This cap closes the lower end of an oval air cylinder, lets in the air that drives the piston out, and takes the piston's return landing. With the barrel's end face as datum and heights upward, the bore is 56 × 27.5 mm and the barrel's outside 61 × 32.5 mm; the piston rests at +2 mm on a 12 × 19 × 3 mm elastic pad, and its two 13 mm screw heads, at x = ±15.5 mm, reach down to −6 mm. An O-ring of 1.5 mm cord seals against the barrel's end face. Four M5 × 50 screws with 1 mm washers, on 52 × 30.5 mm, run up into threads that start at +31.5 mm and are 12 mm deep; a G1/8 line arrives on the +x side, pressure is 2 to 8 bar with 10 bar proof, landing force up to about 2.55 kN, and the yearly need is 2,000.

Two deep rooms, a side boss and four lugs would mean much milling at 2,000 a year, so the cap is die cast in A380. Only the sealing face with its spigot, the pad seat, screw holes and port are machined.

The rooms clear the piston's screw heads, and the +x one opens into the G1/8 port. Between them a 15.4 mm wide bridge runs from wall to wall and takes the pad's load. A core from below leaves 3 mm of metal under the pad and webs of about 3 mm, which avoids a thick lump in the casting.

The pad seat is 1.8 mm deep, so a 3 mm pad stands 1.2 mm proud. A 1 mm high spigot enters the bore with 0.1 mm play and forms the inner wall of the O-ring groove.

The lugs are 7 mm thick, which puts 10.5 mm of each screw into its thread. Outside walls have 1.5 degrees of draft and the cores 3. Only the boss's end face and the spigot's side are drawn square, as they are machined; in the casting their stock must have the 1.5 degrees too.

The part in CadQuery (millimetres):

```python
"""End cap. Heights count from its underside; the barrel's end face, the brief's datum, is at z = 14.5."""

import math
import cadquery as cq

LEAD_IN = 0.3
BORE_L, BORE_W, BORE_END_R = 56, 27.5, 11
END_X = BORE_L / 2 - BORE_END_R
SIDE_R = (END_X**2 + (BORE_W / 2) ** 2 - BORE_END_R**2) / (BORE_W - 2 * BORE_END_R)
SIDE_Y = SIDE_R - BORE_W / 2
SIDE_ANGLE = math.atan2(END_X, SIDE_Y)
G18 = (9.728, 0.907, 8.8)  # G1/8 to ISO 228-1
GLAND_DEPTH = 1.15
GLAND_W = 2
CAP_H, CAP_RIM, CAP_DRAFT = 14.5, 3.1, 1.5
LUG_D, LUG_Z, LUG_BLEND, LUG_RELIEF_D = 9.6, 7.5, 2, 10.4
TIE_X, TIE_Y, TIE_HOLE_D = 52, 30.5, 5.5
TIE_POINTS = [(i * TIE_X / 2, j * TIE_Y / 2) for i, j in ((1, 1), (-1, 1), (-1, -1), (1, -1))]
CAP_PORT_Y, CAP_PORT_Z, CAP_BOSS_X, CAP_BOSS_W = 4, 7.3, 32, 14.4
CAP_PORT_THREAD = 11
SPIGOT_H, SPIGOT_PLAY, SPIGOT_WALL = 1, 0.1, 1.6
CAP_FLOOR, CORE_DRAFT, CAST_R = 2.4, 3, 1
ANVIL_W, ANVIL_CORE_W, ANVIL_CORE_L, ANVIL_CORE_R, ANVIL_ROOF = 15.4, 11, 27, 2.5, 3  # bridge from wall to wall under the pad
BUMPER_W, BUMPER_L, BUMPER_R, BUMPER_H, BUMPER_PLAY = 12, 19, 3, 3, 0.2
STOP_GAP, BUMPER_SET = 1, 0.2  # the piston's gap to the cap at rest, and the pad's squeeze there
BUMPER_SEAT = BUMPER_H - STOP_GAP - BUMPER_SET
SPIGOT_Z = CAP_H + SPIGOT_H


def lean(depth, angle):
    """How far a drafted wall moves over a depth."""
    return depth * math.tan(math.radians(angle))


def oval_joint(grow):
    """Where an end arc meets a side arc, in the first quadrant."""
    r = BORE_END_R + grow
    return END_X + r * math.sin(SIDE_ANGLE), r * math.cos(SIDE_ANGLE)


def oval(grow=0, z=0):
    """The bore's outline, grown all round."""
    (x, y), a, b = oval_joint(grow), BORE_L / 2 + grow, BORE_W / 2 + grow
    return (
        cq.Workplane("XY", origin=(0, 0, z))
        .moveTo(x, -y)
        .threePointArc((a, 0), (x, y))
        .threePointArc((0, b), (-x, y))
        .threePointArc((-a, 0), (-x, -y))
        .threePointArc((0, -b), (x, -y))
        .close()
    )


def rib_blend(centre, radius, rib_d, blend, side):
    """Where a blend touches an arc of the oval and the rib, on that side of the rib."""
    (cx, cy), (rx, ry) = centre, TIE_POINTS[0]
    far, near, span = radius + blend, rib_d / 2 + blend, math.hypot(rx - cx, ry - cy)
    angle = math.acos((far**2 + span**2 - near**2) / (2 * far * span))
    bearing = math.atan2(ry - cy, rx - cx) + side * angle
    ux, uy = math.cos(bearing), math.sin(bearing)
    mx, my = cx + far * ux, cy + far * uy
    share = rib_d / 2 / near
    return (cx + radius * ux, cy + radius * uy), (rx + (mx - rx) * share, ry + (my - ry) * share)


def ribbed_oval(wall, rib_d, blend, z=0):
    """The oval with a round rib blended on at each tie screw."""
    on_end, rib_start = rib_blend((END_X, 0), BORE_END_R + wall, rib_d, blend, -1)
    on_side, rib_end = rib_blend((0, -SIDE_Y), SIDE_R + wall, rib_d, blend, 1)
    rib_top = (TIE_X / 2, (TIE_Y + rib_d) / 2)

    outline = cq.Workplane("XY", origin=(0, 0, z)).moveTo(on_end[0], -on_end[1])
    for s in (1, -1):  # each half turn: an end, a rib, a side, a rib

        def at(point, flip=1):
            return s * flip * point[0], s * point[1]

        outline = (
            outline.radiusArc(at(on_end), -BORE_END_R - wall)
            .radiusArc(at(rib_start), blend)
            .threePointArc(at(rib_top), at(rib_end))
            .radiusArc(at(on_side), blend)
            .radiusArc(at(on_side, -1), -SIDE_R - wall)
            .radiusArc(at(rib_end, -1), blend)
            .threePointArc(at(rib_top, -1), at(rib_start, -1))
            .radiusArc(at(on_end, -1), blend)
        )
    return outline.close()


def rounded_rect(width, length, radius):
    return cq.Sketch().rect(width, length).vertices().fillet(radius)


# the room on each side of the anvil
joint_x, joint_y = oval_joint(-SPIGOT_WALL)
room_side_r = SIDE_R - SPIGOT_WALL
anvil_x = ANVIL_W / 2
anvil_y = math.sqrt(room_side_r**2 - anvil_x**2) - SIDE_Y
room_outline = (
    cq.Workplane("XY")
    .moveTo(anvil_x, -anvil_y)
    .radiusArc((joint_x, -joint_y), -room_side_r)
    .threePointArc((BORE_L / 2 - SPIGOT_WALL, 0), (joint_x, joint_y))
    .radiusArc((anvil_x, anvil_y), -room_side_r)
    .close()
)
room = (
    cq.Workplane("XY", origin=(0, 0, SPIGOT_Z))
    .placeSketch(cq.Sketch().face(room_outline.val()).vertices("<X").fillet(ANVIL_CORE_R))
    .extrude(CAP_FLOOR - SPIGOT_Z, taper=CORE_DRAFT)
    .faces("<Z")
    .edges()
    .fillet(CAST_R)
)

# port boss
half = CAP_BOSS_W / 2
boss_top = half + lean(CAP_H - CAP_PORT_Z, CAP_DRAFT)
boss = (
    cq.Workplane("YZ", origin=(END_X, CAP_PORT_Y, 0))
    .moveTo(-boss_top, CAP_H)
    .lineTo(boss_top, CAP_H)
    .lineTo(half, CAP_PORT_Z)
    .radiusArc((CAST_R, 0), CAP_PORT_Z + 0.7)
    .lineTo(-CAST_R, 0)
    .radiusArc((-half, CAP_PORT_Z), CAP_PORT_Z + 0.7)
    .close()
    .extrude(CAP_BOSS_X - END_X)
)

# between the boss and the lug beside it
web = (
    cq.Workplane("XY", origin=(TIE_X / 2, TIE_Y / 2 - LUG_D / 2, CAP_H))
    .placeSketch(rounded_rect(LUG_D - 1.5, LUG_D / 2 + 1, CAST_R / 2))
    .extrude(-(CAP_H - LUG_Z), taper=CAP_DRAFT)
)

lug_relief = (
    cq.Workplane("XY")
    .pushPoints(TIE_POINTS)
    .circle(LUG_RELIEF_D / 2 + lean(LUG_Z, CAP_DRAFT))
    .extrude(LUG_Z, taper=CAP_DRAFT)
)

spigot = oval(-SPIGOT_PLAY, CAP_H).extrude(SPIGOT_H).faces(">Z").edges().chamfer(LEAD_IN)

anvil_core = (
    cq.Workplane("XY")
    .placeSketch(rounded_rect(ANVIL_CORE_W, ANVIL_CORE_L, ANVIL_CORE_R))
    .extrude(SPIGOT_Z - BUMPER_SEAT - ANVIL_ROOF, taper=CORE_DRAFT)
    .faces(">Z")
    .edges()
    .fillet(CAST_R)
)

bumper_seat = (
    cq.Workplane("XY", origin=(0, 0, SPIGOT_Z))
    .placeSketch(rounded_rect(BUMPER_W + 2 * BUMPER_PLAY, BUMPER_L + 2 * BUMPER_PLAY, BUMPER_R + BUMPER_PLAY))
    .extrude(-BUMPER_SEAT)
)

gland = (
    oval(GLAND_W - SPIGOT_PLAY, CAP_H)
    .extrude(-GLAND_DEPTH)
    .cut(oval(-SPIGOT_PLAY, CAP_H).extrude(-GLAND_DEPTH))
)

cap = (
    ribbed_oval(CAP_RIM, LUG_D, LUG_BLEND, CAP_H)
    .extrude(-CAP_H, taper=CAP_DRAFT)
    .union(boss)
    .union(web)
    .cut(lug_relief)
    .union(spigot)
    .cut(room)
    .cut(room.mirror("YZ"))
    .cut(anvil_core)
    .cut(bumper_seat)
    .cut(gland)
)
cap = (
    cap.copyWorkplane(cq.Workplane("XY", origin=(0, 0, CAP_H)))
    .pushPoints(TIE_POINTS)
    .hole(TIE_HOLE_D)
)
cap = (
    cap.copyWorkplane(cq.Workplane("YZ", origin=(CAP_BOSS_X, CAP_PORT_Y, CAP_PORT_Z)))
    .pushPoints([(0, 0)])
    .cskHole(G18[0], G18[0] + 2 * LEAD_IN, 90, depth=CAP_PORT_THREAD)
)

result = cap
```
